- Side member of the upright frame that raises a conveyor's boom: hinged on the wheel axle at the foot, with a roller under the boom at the top.
- Datum: the axle's axis and the frame's middle line.
- Foot: joins a sleeve, 51 mm outside and 64 mm long, centred 690 mm from the middle.
- Top: joins a 50 mm square block, centred 402 mm from the middle, whose underside is 1,455 mm from the axle. The roller's axis is at 1,500 mm.
- Cross bars and braces join the inner face; the top bar, at 1,385 mm, takes the hoist rope.
- Worst load, estimated at the hoist's cut-out: 8 kN square to the frame and a 0.23 kN m couple, both at the top bar, with 12 kN along the leg.
- Dust and rain.
- 600 a year: a left and a right per machine.

The rope pulls close below the roller, so the leg bends most at the top bar: 8 kN × 1,385 × 115 / 1,500 = 0.85 kN m, and about 0.2 kN m more from the couple. A 50 x 50 x 4 mm tube has 9.5 cm³, which gives about 110 MPa. The 12 kN along it adds 17 MPa. S355 leaves margin for knocks and for what the estimate misses.

Square tube also gives bars and braces a flat face to weld to, and its 50 mm side matches the roller's block.

The leg leans 11.2° inward, from the wide axle to the rollers. Both ends are therefore cut 11.2° off square, parallel to the axle. The piece is about 1,470 mm long.

At the foot a saddle of 25.5 mm radius fits the sleeve. The tube's tips reach to 13 mm from the axle's axis, so the weld runs round part of the sleeve instead of along one line.

The saddle is symmetrical about the frame's plane. Turned over, the same piece serves the other side.

The part in CadQuery (millimetres):

```python
"""Upright leg, along y from the middle of its foot's cut, which lies 13 mm up the frame from the axle's axis; z is square to the frame."""

import math
import cadquery as cq

SLEEVE_D = 51
SLEEVE_L = 64
LEG, LEG_T, LEG_SHORT = 50, 4, 13
LOW_AXLE_X = 625
UPRIGHT_L, UPRIGHT_TOP_X = 1500, 402
UPRIGHT_AXLE_X = LOW_AXLE_X + SLEEVE_L + 1
HEAD_BELOW = 45
WHEEL_X = 848


def tan(angle):
    return math.tan(math.radians(angle))


def heading(start, end):
    return math.degrees(math.atan2(end[1] - start[1], end[0] - start[0]))


def member(start, end, start_cut, end_cut, size, wall):
    """A box tube along y, as long as from start to end and mitred to lines of those headings."""
    length, turn = math.dist(start, end), heading(start, end) - 90
    first, last = size * tan(start_cut - turn), size * tan(end_cut - turn)
    inner = size - 2 * wall
    bore = cq.Workplane("XY").box(inner, length + 4 * size, inner).edges("|Y").fillet(wall)
    tube = (
        cq.Workplane("XY")
        .box(size, length + 4 * size, size)
        .edges("|Y")
        .fillet(2 * wall)
        .cut(bore)
        .translate((0, length / 2, 0))
    )
    mitres = (
        cq.Workplane("XY")
        .polyline([(-size, -first), (size, first), (size, length + last), (-size, length - last)])
        .close()
        .extrude(size, both=True)
    )
    return tube.intersect(mitres)


UPRIGHT_LEG = ((UPRIGHT_AXLE_X, 0), (UPRIGHT_TOP_X, UPRIGHT_L - HEAD_BELOW))


def on_leg(leg, u):
    """The point at u on a leg's middle line."""
    (x0, _), (x1, length) = leg
    return (x0 + (x1 - x0) * u / length, u)


UPRIGHT_LEG_ENDS = (on_leg(UPRIGHT_LEG, LEG_SHORT), UPRIGHT_LEG[1])
start, end = UPRIGHT_LEG_ENDS

# saddle for the sleeve
saddle = (
    cq.Workplane("YZ")
    .circle(SLEEVE_D / 2)
    .extrude(WHEEL_X)
    .translate((-start[0], -start[1], 0))
    .rotate((0, 0, 0), (0, 0, 1), 90 - heading(start, end))
)

result = member(start, end, 0, 0, LEG, LEG_T).cut(saddle)
```
